A 19 g toy quadcopter needs protection round its blades. Sizes in mm from its centre, floor z = 0.

- Pods at (±16.5, ±16.5): Ø8.2 below z = 11.8, with a keel 5 wide reaching 4.8 inward; Ø9.8 above. Their rim at z = 14.5 can be caught square to the arm, through notches 1.9 wide up to z = 15.6. A bumper of R5.9 covers the outer 100°.
- Screw heads: Ø2.3 at (±11.8, ±11.8), down to z = 11.2.
- Propeller blades: Ø30.6 over the pods, z = 22 to 24.5.
- Top cage, on the diagonals: feet land at z = 23.9, radius 47. Hooks 2.2 wide, flexing within radius 46.35 to 47.7, catch upward at z = 20.3. Heels 1.8 wide, radius 45.1 to 46.05, push inward above z = 21.1.
- It goes on from below and comes off by hand.
- Bumps at 1 m/s should not reach the blades.
- Cheap to make; 200,000 a year.

It has to bend in a bump and spring back, which points to PP, injection moulded. A band 2.0 by 1.2 mm runs 5.3 mm outside the blade tips, on eight 1.6 mm struts that leave the collars at z = 13.3 and sweep up beyond the blades. Struts of 1.2 mm and a band 0.8 mm thick would save 0.3 g and leave 4.9 mm at the struts' ends, but at an estimated 0.5 N/mm that closes at 4.9 mm × √(500 / 0.019) = 0.8 m/s, short of 1 m/s. Against those, the struts are (1.6 / 1.2)⁴ = 3.2 times as stiff, the band 3.4 times sideways but only 1.5 times up and down. Taken midway between 1.5 and 3.2, at 2.3 times, the guard has about 1.15 N/mm. With 4.5 mm left at the struts' ends, the gap closes at 4.5 mm × √(1150 / 0.0193) = 1.1 m/s. As the stiffness is an estimate, push the first mouldings at a strut's end: 1 m/s takes at least 0.95 N/mm.

Keyhole collars slide over pod and keel with 0.1 mm of play, relieved for the screw heads. Two tabs on each carry barbs that catch 0.4 mm of the rim. Their undersides slope at 45°, so a thumb on the 2 mm lug pushes the collar off. A groove below each barb lets the mould form it in a straight pull.

On each diagonal a 4.6 mm knob has an eye for the cage's hook and a slot whose inner wall supports the heel.

The model, in build123d:

```python
"""Guard."""

from math import atan2, cos, degrees, radians, sin, sqrt, tan
from build123d import *

POD_XY = 16.5
POD_R = POD_XY * sqrt(2)
WALL = 0.9
DRAFT = 1
PLAY = 0.1  # a side, between moulded faces
SEAM_Z = 14.5
TRAY_Z = 11.8
BARREL_D = 9.8
CUP_D = 8.2  # inside the collar
CHANNEL_W = 3.2
CHANNEL_IN = -3.9
CHANNEL_OUT = 1.2
CHANNEL_R = 0.8
BUMPER_R = BARREL_D / 2 + PLAY + WALL
SCREW_HEAD_D = 2.3
SCREW_HEAD_H = 1
RECESS_H = 0.4
SCREW_Z = TRAY_Z + RECESS_H  # the heads of the shell screws hang from here
BAND_Z, BAND_H, BAND_T = 21.1, 2, 1.2  # with the struts' 1.6, stiff enough to keep a bump at 1 m/s off the blades
BAND_TOP = BAND_Z + BAND_H
LOBE_R, BAND_WAIST_R = 21.2, 34
STRUT_D, STRUT_OFFSET, STRUT_Z = 1.6, 14.4, 13.3
STRUT_BEND_R, STRUT_BEND = 6.5, 55
STRUT_END = POD_XY + sqrt((LOBE_R - BAND_T / 2) ** 2 - (POD_XY - STRUT_OFFSET) ** 2)
PIP_H, FLARE_R = 0.7, 1.2
COLLAR_Z, COLLAR_T, COLLAR_TAPER = 7.2, 1.1, 5
CHEEK_FROM, TAB_FROM, TAB_TO, CHEEK_TO = 54, 74, 106, 130  # degrees round the pod, from the outward side
CHEEK_TOP, TAB_TOP = 14.2, 15.6
BARB, BARB_W, BARB_LAND = 0.4, 1.4, 0.15
BARB_Z = SEAM_Z + BARB  # its tip; under it a ramp of 45 degrees lets the guard be pushed off
LUG_AT, LUG_W, LUG_OUT, LUG_T = 118, 2, 2, 0.9  # a thumb pushes each collar off by this lug, and spares the struts
KNOB_R, KNOB_D, KNOB_TOP, KNOB_SPREAD, EYE_Z = 47, 4.6, 23.9, 9, 20.3
EYE_LEAD_IN = 0.3
HOOK_W = 2.2
HOOK_T, HOOK_END_T = 1.05, 0.9  # at its root and at its catch, 3.7 lower: 3.6% of strain to snap in
HOOK_R = KNOB_R + 0.7
HOOK_TRAVEL = 0.45
EYE_R = HOOK_R - HOOK_END_T - HOOK_TRAVEL
HEEL_GAP = 0.6
HEEL_W = 1.8
HEEL_T = 0.95
HEEL_R = HOOK_R - HOOK_T - HEEL_GAP
WEB_R = HEEL_R - HEEL_T  # inner face of a rib's foot
ROTORS = {"front right": (-1, -1, 1, 136), "front left": (1, -1, -1, 39),
          "rear left": (1, 1, 1, 139), "rear right": (-1, 1, -1, 38)}


def level(z):
    return Plane.XY.offset(z)


def lean(height, angle=DRAFT):
    return height * tan(radians(angle))


def at_pods():
    return PolarLocations(POD_R, 4, 45)


def channel_outline(grow):
    with BuildSketch() as outline:
        with Locations(((CHANNEL_IN + CHANNEL_OUT) / 2, 0)):
            RectangleRounded(CHANNEL_OUT - CHANNEL_IN + 2 * grow, CHANNEL_W + 2 * grow, CHANNEL_R + grow)
    return outline.sketch


def band_outline(grow):
    """Four lobes round the rotors, joined by hollow waists."""
    waist_centre = Vector(0, POD_XY + sqrt((LOBE_R + BAND_WAIST_R) ** 2 - POD_XY ** 2))
    pod = Vector(POD_XY, POD_XY)
    blend = pod + (waist_centre - pod).normalized() * (LOBE_R + grow)
    corner = pod + pod.normalized() * (LOBE_R + grow)
    waist = waist_centre - Vector(0, BAND_WAIST_R - grow)
    with BuildSketch() as outline:
        with BuildLine():
            for turn in range(0, 360, 90):
                ThreePointArc(*(p.rotate(Axis.Z, turn) for p in (Vector(blend.Y, blend.X), corner, blend)))
                ThreePointArc(*(p.rotate(Axis.Z, turn) for p in (blend, waist, Vector(-blend.X, blend.Y))))
        make_face()
    return outline.sketch


def strut_path():
    """In (distance from the middle, z): level from the collar, then up to the band's inner face."""
    bend = radians(STRUT_BEND)
    upper_r = (BAND_Z - STRUT_Z - STRUT_BEND_R * (1 - cos(bend))) / cos(bend)
    knee = STRUT_END - STRUT_BEND_R * sin(bend) - upper_r * (1 - sin(bend))
    with BuildLine() as path:
        run = Line((POD_XY + BARREL_D / 2 + 0.1, STRUT_Z), (knee, STRUT_Z))
        first = JernArc(run @ 1, run % 1, STRUT_BEND_R, STRUT_BEND)
        JernArc(first @ 1, first % 1, upper_r, 90 - STRUT_BEND)
    return path.wire()


def strut():
    path = Plane.XZ * strut_path()
    tip_r = STRUT_D / 2 - lean(BAND_H)
    with BuildPart() as rod:
        with BuildSketch(Plane(path @ 0, x_dir=(0, 0, -1), z_dir=(1, 0, 0))):
            Circle(STRUT_D / 2)
        sweep(path=path)
        with BuildSketch(Plane.XZ) as pip:
            Polygon((STRUT_END, BAND_Z), (STRUT_END + STRUT_D / 2, BAND_Z), (STRUT_END + tip_r, BAND_TOP + PIP_H), (STRUT_END, BAND_TOP + PIP_H), align=None)
            fillet(pip.vertices().group_by(Axis.Y)[-1].sort_by(Axis.X)[-1], 0.5)
        revolve(axis=Axis((STRUT_END, 0, 0), (0, 0, 1)))
    return rod.part


def collar_form(grow, taper, bottom=COLLAR_Z):
    """The keyhole shape of a pod's cup and lead channel, grown by so much."""
    outline = channel_outline(WALL + grow)
    with BuildPart() as form:
        with BuildSketch(level(TRAY_Z)):
            Circle(CUP_D / 2 + grow)
        extrude(amount=bottom - TRAY_Z, taper=taper)
        with BuildSketch(level(TRAY_Z)):
            add(outline)
        extrude(amount=bottom - TRAY_Z, taper=taper)
    return form.part


def barb_cores():
    """The grooves in a collar through which its two barbs are moulded."""
    with BuildPart() as cores:
        with BuildSketch(level(COLLAR_Z)):
            with GridLocations(0, BARREL_D - 0.8, 1, 2):
                Rectangle(BARB_W + 0.2, 1.2)
        extrude(amount=BARB_Z - COLLAR_Z, taper=0.5)
    return cores.part


def screw_relief():
    with BuildPart() as relief:  # room in a collar for the head of the shell screw
        with BuildSketch(level(SCREW_Z - SCREW_HEAD_H - 0.2)):
            with Locations((CHANNEL_IN - WALL - COLLAR_T / 2, 0)):
                Rectangle(2 * COLLAR_T, SCREW_HEAD_D + 0.2)
        extrude(amount=STRUT_Z - TRAY_Z + SCREW_HEAD_H + 0.4, taper=-DRAFT)
    return relief.part


def collar_wall(outline, start, end, corner_r):
    """An (r, z) outline swung round a pod between two angles, with its top rounded."""
    with BuildPart() as wall:
        with BuildSketch(Plane.XZ.rotated((0, 0, start))):
            Polygon(*outline, align=None)
        revolve(axis=Axis.Z, revolution_arc=end - start)
        fillet(wall.faces().sort_by(Axis.Z)[-1].edges().filter_by(GeomType.LINE), corner_r)
    return wall.part


def collar():
    inner, outer = BARREL_D / 2 + PLAY, BUMPER_R

    def wall(top, widest, taper):
        return [(CUP_D / 2, COLLAR_Z), (widest - lean(STRUT_Z - COLLAR_Z, taper), COLLAR_Z), (widest, STRUT_Z),
                (widest - lean(top - STRUT_Z, 2), top), (inner + lean(top - TRAY_Z, 0.6), top),
                (inner, TRAY_Z), (CUP_D / 2, TRAY_Z)]

    cheek = collar_wall(wall(CHEEK_TOP, outer - 0.15, COLLAR_TAPER), CHEEK_FROM, CHEEK_TO, 0.5)
    tab = collar_wall(wall(TAB_TOP, outer + 0.05, DRAFT), TAB_FROM, TAB_TO, 0.6)
    ring, bore, grooves = collar_form(COLLAR_T + PLAY, COLLAR_TAPER), collar_form(PLAY, DRAFT), barb_cores()
    relief, tip, root_z = screw_relief(), BARREL_D / 2 - BARB, BARB_Z - BARB - 2 * PLAY
    with BuildPart() as clip:
        add(cheek)
        add(tab)
        mirror(about=Plane.XZ)
        add(ring)
        add(bore, mode=Mode.SUBTRACT)
        add(grooves, mode=Mode.SUBTRACT)
        add(relief, mode=Mode.SUBTRACT)
        with BuildSketch(Plane.YZ):  # each barb rides up the pod and drops over the lower shell's rim
            Polygon((tip, BARB_Z), (inner + PLAY, root_z), (inner + PLAY, TAB_TOP - 0.05), (inner, TAB_TOP - 0.05),
                    (tip, BARB_Z + BARB_LAND), align=None)
            mirror(about=Plane.YZ)
        extrude(amount=BARB_W / 2, both=True)
    return clip.part


def strut_flares():
    """The blends under the band, either side of each strut."""
    outside, inside = band_outline(BAND_T / 2 - 0.15), band_outline(-BAND_T / 2)
    with BuildPart() as flare:
        with BuildSketch(Plane.YZ.offset(STRUT_END - 1)):
            with Locations((0, BAND_Z)):
                Rectangle(STRUT_D + 1.6 * FLARE_R, FLARE_R, align=(Align.CENTER, Align.MAX))
            with Locations((0, BAND_Z - 1.1 * FLARE_R)), GridLocations(STRUT_D + 2 * FLARE_R - 0.2, 0, 2, 1):
                Circle(FLARE_R, mode=Mode.SUBTRACT)
        extrude(amount=2.5)
    with BuildPart() as flares:
        with PolarLocations(0, 4), GridLocations(0, 2 * STRUT_OFFSET, 1, 2):
            add(flare.part)
        with BuildSketch(level(BAND_Z)):
            add(outside)
            add(inside, mode=Mode.SUBTRACT)
        extrude(amount=-FLARE_R, mode=Mode.INTERSECT)
    return flares.part


def push_lug():
    """It stands on a collar's cheek, beside the arm; x points away from the pod."""
    root, tip = BARREL_D / 2 + 0.3, BUMPER_R - 0.15 + LUG_OUT
    with BuildPart() as lug:
        with BuildSketch(Plane.XZ):
            Polygon((root, STRUT_Z), (tip, STRUT_Z), (tip - lean(LUG_T, 3), STRUT_Z - LUG_T), (root, STRUT_Z - LUG_T - LUG_OUT), align=None)
        extrude(amount=LUG_W / 2, both=True)
        fillet(lug.edges().group_by(Axis.X)[-2], 0.5)
    return lug.part


def eye():
    """The way through a knob for the cage's hook, with a slot for its heel."""
    length, width = HOOK_R + PLAY - EYE_R, HOOK_W + 2 * PLAY
    with BuildPart() as way:
        for z, grow in ((EYE_Z, 0), (KNOB_TOP - EYE_LEAD_IN, lean(KNOB_TOP - EYE_Z, 0.6)), (KNOB_TOP + PLAY, EYE_LEAD_IN + PLAY)):
            with BuildSketch(level(z)):
                with Locations((EYE_R + length / 2, 0)):
                    Rectangle(length + 2 * grow, width + 2 * grow)
        loft(ruled=True)
        with BuildSketch(level(BAND_Z)):
            with Locations((WEB_R, 0)):
                Rectangle(KNOB_R - WEB_R, HEEL_W + 2 * PLAY, align=(Align.MIN, Align.CENTER))
        extrude(amount=KNOB_TOP + PLAY - BAND_Z, taper=-0.6)
        with BuildSketch(level(BAND_Z)):  # under the band the slot runs out of the knob
            with Locations((KNOB_R, 0)):
                Rectangle(KNOB_D / 2, HEEL_W + 2 * PLAY, align=(Align.MAX, Align.CENTER))
        extrude(amount=EYE_Z - BAND_Z)
    return way.part


def knob():
    """A round boss whose flanks run straight into the band, and whose crown slopes down to it."""
    radius, spread = KNOB_D / 2, radians(KNOB_SPREAD)
    x, y = KNOB_R + radius * sin(spread), radius * cos(spread)
    base = y + (x - POD_R - LOBE_R + 1) * tan(spread)
    with BuildPart() as boss:
        with BuildSketch(level(BAND_Z)):
            with BuildLine():
                flanks = Polyline((x, y), (POD_R + LOBE_R - 1, base), (POD_R + LOBE_R - 1, -base), (x, -y))
                ThreePointArc(flanks @ 1, (KNOB_R + radius, 0), flanks @ 0)
            make_face()
            with Locations((POD_R, 0)):
                Circle(LOBE_R - 0.2, mode=Mode.SUBTRACT)
        extrude(amount=KNOB_TOP - BAND_Z, taper=DRAFT)
        with BuildSketch(Plane.XZ):
            Polygon((KNOB_R, BAND_Z), (KNOB_R + KNOB_D, BAND_Z), (KNOB_R + KNOB_D, BAND_TOP - 0.5), (KNOB_R + radius - 0.4, KNOB_TOP),
                    (KNOB_R, KNOB_TOP), align=None)
        revolve(axis=Axis((KNOB_R, 0, 0), (0, 0, 1)), mode=Mode.INTERSECT)
        with BuildSketch(level(BAND_Z)):
            with Locations((KNOB_R, 0)):
                Circle(radius - PLAY / 2)
        extrude(amount=EYE_Z - BAND_Z, taper=20)
    return boss.part


outside, inside = band_outline(BAND_T / 2), band_outline(-BAND_T / 2)
rod, flares, clip, lug, boss, way = strut(), strut_flares(), collar(), push_lug(), knob(), eye()
with BuildPart() as guard:
    with BuildSketch(level(BAND_Z)):
        add(outside)
    extrude(amount=BAND_H, taper=DRAFT)
    with BuildSketch(level(BAND_Z)):
        add(inside)
    extrude(amount=BAND_H, taper=-DRAFT, mode=Mode.SUBTRACT)
    fillet(guard.faces().sort_by(Axis.Z)[-1].edges(), 0.25)
    with PolarLocations(0, 4, 45):
        add(boss)
        add(way, mode=Mode.SUBTRACT)
    with at_pods():
        add(clip)
    with Locations([Location((x * POD_XY, y * POD_XY), degrees(atan2(y, x)) - x * y * LUG_AT) for x, y, _, _ in ROTORS.values()]):
        add(lug)
    with PolarLocations(0, 4), GridLocations(0, 2 * STRUT_OFFSET, 1, 2):
        add(rod)
    add(flares)

result = guard.part
```
